Two wheels carry the back of a 70 kg garden machine. This part holds up the front when the machine is parked.

Datum: the floor point under the engine's shaft, at the machine plate's front face.
- It fits up into a fore-and-aft saddle, open below and 22.4 mm wide inside. The saddle's roof is 236 mm above the floor; it is centred 66 mm to the right and runs from 30 to 135 mm ahead.
- Two upright sleeves, 14 mm outside, cross it at 45 and 121 mm ahead. They are welded into this part, and both of the saddle's legs are welded along it.
- It must touch the ground between 300 and 360 mm ahead, and reach at least 60 mm left of the datum.
- Worst load: 700 N upward at any point of the ground contact.
- Wet grass and gravel.
- Yearly need: 3,000.

One bent tube does the whole job: forward along the saddle, down at 60 degrees, then across the ground as a level bar. The 22 mm diameter fits the saddle with 0.2 mm a side. Both bends have a 40 mm centreline radius, so one bending tool makes them.

The ground bar lies 322 mm ahead and ends 90 mm left of the datum. With 700 N on that end, the tube bends over the 187 mm from the saddle's front edge: 131 N m, or 194 MPa with a 2.5 mm wall. The 156 mm side offset adds 81 MPa of shear. Together they make 240 MPa. S235 would yield, so the tube is S355.

Two 14.2 mm holes take the sleeves. They weaken the tube, but both lie inside the saddle, whose welded legs carry the load past them. Powder coat keeps the wet off the outside, though gravel will scuff it under the ground bar. Open tube ends would let water and grit into the bare 17 mm bore, and it would rust from within. So each end takes a plastic plug for 22 x 2.5 mm tube, pressed in after coating. At the saddle end the first sleeve stands only 8 mm inside the bore, so the stem of that plug is cut to 7 mm.

CAD program (FreeCAD, mm):

```python
"""Kickstand."""

import math
import FreeCAD as App
import Part
from FreeCAD import Vector

AXIS_Z = 354  # crankshaft above the floor
SPACER_T = 8
FEET_DROP = 106
FEET_X, FEET_Y = (-96, 66), (-37, -113)  # from the engine's face
ADAPTER_T, SHELF_T = 5, 4
FEET_Z = AXIS_Z - FEET_DROP
SHELF_Z = FEET_Z - ADAPTER_T - SHELF_T
STAND_D, STAND_WALL, STAND_R, STAND_SLOPE, STAND_Y, STAND_TOE = 22, 2.5, 40, 60, (-30, -198), -90
CHANNEL_T = 3
SLEEVE_HOLE = 14.2


def tan(angle): return math.tan(math.radians(angle))


def tube(points, radius, d, wall):
    points = [Vector(*pt) for pt in points]
    edges = []
    start = points[0]
    for before, corner, after in zip(points, points[1:], points[2:]):
        u = (before - corner).normalize()
        v = (after - corner).normalize()
        half = u.getAngle(v) / 2
        setback = radius / math.tan(half)
        bend_start, bend_end = corner + u * setback, corner + v * setback
        bend_mid = corner + (u + v).normalize() * (radius / math.sin(half) - radius)
        edges.append(Part.makeLine(start, bend_start))
        edges.append(Part.Arc(bend_start, bend_mid, bend_end).toShape())
        start = bend_end
    edges.append(Part.makeLine(start, points[-1]))
    path = Part.Wire(edges)

    def sweep(r):
        profile = Part.Wire(Part.makeCircle(r, points[0], points[1] - points[0]))
        return path.makePipeShell([profile], True, False)

    return sweep(d / 2).cut(sweep(d / 2 - wall))


STAND_Z = SHELF_Z - CHANNEL_T - STAND_D / 2
TOE_Y = STAND_Y[1] - (STAND_Z - STAND_D / 2) / tan(STAND_SLOPE)
STAND_PATH = [(FEET_X[1], STAND_Y[0], STAND_Z), (FEET_X[1], STAND_Y[1], STAND_Z), (FEET_X[1], TOE_Y, STAND_D / 2), (STAND_TOE, TOE_Y, STAND_D / 2)]
FEET_HOLES = [(x, y - SPACER_T) for x in FEET_X for y in FEET_Y]

holes = [
    Part.makeCylinder(SLEEVE_HOLE / 2, 2 * STAND_D, Vector(x, y, STAND_Z - STAND_D))
    for x, y in FEET_HOLES[2:]
]

# Both ends are plugged after coating; the plug at the saddle end has a 7 mm stem, to clear the first sleeve
result = tube(STAND_PATH, STAND_R, STAND_D, STAND_WALL).cut(holes)
Part.show(result)
```
